Two jobs meet in this part of a robot's nose: it closes the cover's opening round the lifting shaft, and it carries the rubber washer that ends the down stroke. It rests on four M3 spacers, 5.5 mm across flats, on a 71 mm circle round the 20 mm shaft, and four more above it hold the cover; from the lower spacers' tops, a spinning pulley lies 2 mm below and the cover's sleeve, 50 mm inside, ends 4.5 mm above. The washer is 36 mm outside and 21 mm inside, and in a runaway passes on an estimated 9.5 kN, after which the part must still be flat. Build rate is 800 a year.

A flat disc does both jobs, and the room settles its thickness: 4 mm leaves 0.5 mm to the sleeve, which closes the way for dust.

The load decides the material. With 9.5 kN on the washer and support at only four points, I estimate 850 MPa and 0.6 mm of sag, both to be tested. Structural steel yields at less than half that stress and would stay dished. Wear steel of 450 HB yields at about 1,200 MPa and springs back, and the sag stays inside the 2 mm over the pulley.

Such steel is awkward to drill, so the outline, the bore and the four 3.4 mm holes are all laser cut; it is then tumbled and blackened. The 22 mm bore clears the shaft by 1 mm and supports the washer nearly to its inner edge. The outside is 81 mm, which puts metal under the whole of each spacer's hexagon.

The model, in build123d:

```python
"""Dust disc. Closes the cover's throat over the J3 pulley, and carries the bumper that ends the down stroke."""

from build123d import *

CLEAR = {2: 2.4, 2.5: 2.9, 3: 3.4, 4: 4.5, 5: 5.5, 6: 6.6}
RECESS_PCD = 71
DISC_D, DISC_T, DISC_BORE = 81, 4, 22
UP = (Align.CENTER, Align.CENTER, Align.MIN)

with BuildPart() as disc:
    Cylinder(DISC_D / 2, DISC_T, align=UP)
    Hole(DISC_BORE / 2)
    with PolarLocations(RECESS_PCD / 2, 4):
        Hole(CLEAR[3] / 2)

result = disc.part
```
